Dust must be kept off the bearing of a small air cylinder, where a greased 9.95 mm steel rod slides 5 mm in and out at up to 500 mm/s. The part lives in the mouth of the bearing collar: an 11.8 mm opening, 1.8 deep from the collar's front face, then a groove 13.2 across and 1.6 wide, then the 10 mm rod bore. There is no pressure to hold, but only 15 N of spring brings the rod home, so drag must stay low from -20 to 80 °C; no PTFE, 5,000 a year.

A soft ring that snaps in needs no retainer, so I mould it in polyurethane of 85 Shore A. The heel is 13.2 across and 1.5 wide. It catches 0.7 mm a side behind the 11.8 mouth and folds enough to be pushed in from the front.

The lip is 9.7 mm across when free, so it presses on the rod by 0.125 a side. Behind its edge the inside opens to 10.3 within half a millimetre and on to 10.6 at the heel. Only about the first 0.2 mm touches the rod, which keeps drag low. Outside, a cone runs from 10.4 at the tip to the 11.7 neck and leaves the lip free to flex.

The mould parts at the back of the heel and the gate is there too, away from the lip. The core has to shut tightly at the lip's edge, or flash would form there.

The model, in CadQuery:

```python
"""Wiper. z runs from the lip, 0.6 behind the collar's front face, to the heel, which snaps into the collar."""

import cadquery as cq

ROD_SIZE = 10
ROD_D = ROD_SIZE - 0.05  # running fit in the collar's bore
MOUTH_D = 11.8
WIPER_GROOVE_D, WIPER_GROOVE_W = 13.2, 1.6
WIPER_LIP_D, WIPER_TIP_D = ROD_D - 0.25, 10.4
WIPER_NECK_OD, WIPER_CONE_LENGTH, WIPER_LIP_LENGTH = MOUTH_D - 0.1, 0.8, 1.2
WIPER_NECK_ID, WIPER_EDGE_LENGTH = 10.3, 0.5
WIPER_HEEL_ID, WIPER_HEEL_W = 10.6, WIPER_GROOVE_W - 0.1
WIPER_LENGTH = WIPER_LIP_LENGTH + WIPER_HEEL_W


def section(*points, plane="XZ"):
    """Half section of a round piece, from (diameter, place along the axis) points."""
    return cq.Workplane(plane).polyline([(d / 2, z) for d, z in points]).close()


wiper = section((WIPER_LIP_D, 0), (WIPER_TIP_D, 0), (WIPER_NECK_OD, WIPER_CONE_LENGTH), (WIPER_NECK_OD, WIPER_LIP_LENGTH),
                (WIPER_GROOVE_D, WIPER_LIP_LENGTH), (WIPER_GROOVE_D, WIPER_LENGTH), (WIPER_HEEL_ID, WIPER_LENGTH),
                (WIPER_NECK_ID, WIPER_EDGE_LENGTH)).revolve(360, (0, 0, 0), (0, 1, 0))

result = wiper
```
